At the top of a trolley's mast, a rope sheave and a swinging rope guide share one fixed axle. The sheave must stay central between the guide's two side plates. Datum: the sheave's middle plane.

- Axle: 14.98 mm in diameter.
- Two sealed bearings, 15 × 32 × 9 mm, stand side by side. Their outer faces are 9 mm from the datum on each side.
- The inner rings are 20.4 mm across.
- The guide's side plates have their inner faces at 21.5 mm and must swing freely.
- On one side the sheave has a lip of 28 mm bore, which turns.
- Side force from the rope is slight. Open to rain.
- One on each side: 300 a year.

Between bearing and guide plate there is 12.5 mm. A ring 12.3 mm long fills it and leaves 0.2 mm a side, so the sheave stays central and the guide still swings.

The outside is 20 mm, just under the inner ring's 20.4 mm. The ring therefore touches nothing that turns, and clears the sheave's lip by 4 mm. A 15.3 mm bore slides over the axle by hand.

With so little force the steel's strength does not matter, but the length does. Free-cutting steel suits a small part that is turned, bored and parted from bar in one set-up. Both ends have broken edges, and zinc plating deals with the rain.

The model, in build123d:

```python
"""Head spacer. Its bearing end lies on z = 0, 9 mm out from the sheave's middle plane, and z points to the guide plate."""

from math import acos, tan
from build123d import *

edge_break = 0.5
sleeve_play = 0.5
mast_tube = (50, 50, 4)
axle_spacer_d = 20
axle_hole = 15.3
rope_guide_t = 3


def rounded(corners):
    """A face through corners, each with its radius."""
    points, ends = [Vector(c[0], c[1]) for c in corners], []
    for k, corner in enumerate(corners):
        here, r = points[k], corner[2] if len(corner) > 2 else 0
        back, on = (points[k - 1] - here).normalized(), (points[(k + 1) % len(points)] - here).normalized()
        cut = r / tan(acos(back.dot(on)) / 2)
        ends.append((here + back * cut, -back, here + on * cut))
    return closed(ends)


def closed(ends):
    """Joins arcs, given by start, heading and end, with straight lines."""
    edges = []
    for (start, heading, end), following in zip(ends, [*ends[1:], ends[0]]):
        if (end - start).length > 1e-6:
            edges.append(Edge.make_tangent_arc(start, heading, end))
        edges.append(Edge.make_line(end, following[0]))
    face = Face(Wire(edges))
    return face if face.normal_at().Z > 0 else -face


def contour(steps, inward=1):
    """Radius and height along a stepped shaft (or, with inward = -1, a bore), with each open edge broken."""
    points, z = [], 0
    for k, (d, length) in enumerate(steps):
        for end, other, way in ((z, k - 1, 1), (z + length, k + 1, -1)):
            proud = not 0 <= other < len(steps) or inward > 0 and d - steps[other][0] > 3 * edge_break
            corner = [(d / 2 - inward * edge_break, end), (d / 2, end + way * edge_break)] if proud else [(d / 2, end)]
            points += corner[::way]
        z += length
    return points


def revolved(profile):
    """A piece turned about z from corners (radius, height, rounding)."""
    with BuildPart() as piece:
        with BuildSketch(Plane.XZ):
            add(rounded(profile))
        revolve(axis=Axis.Z)
    return piece.part


def turned(steps, bore=None):
    length = sum(step for _, step in steps)
    return revolved(contour(steps) + (contour(bore, -1)[::-1] if bore else [(0, length), (0, 0)]))


bearing_w = 9
guide_y = mast_tube[1] / 2 - rope_guide_t - sleeve_play
head_spacer_l = guide_y - bearing_w - 0.2
outer = axle_spacer_d
inner = axle_hole
length = head_spacer_l

result = turned([(outer, length)], [(inner, length)])
```
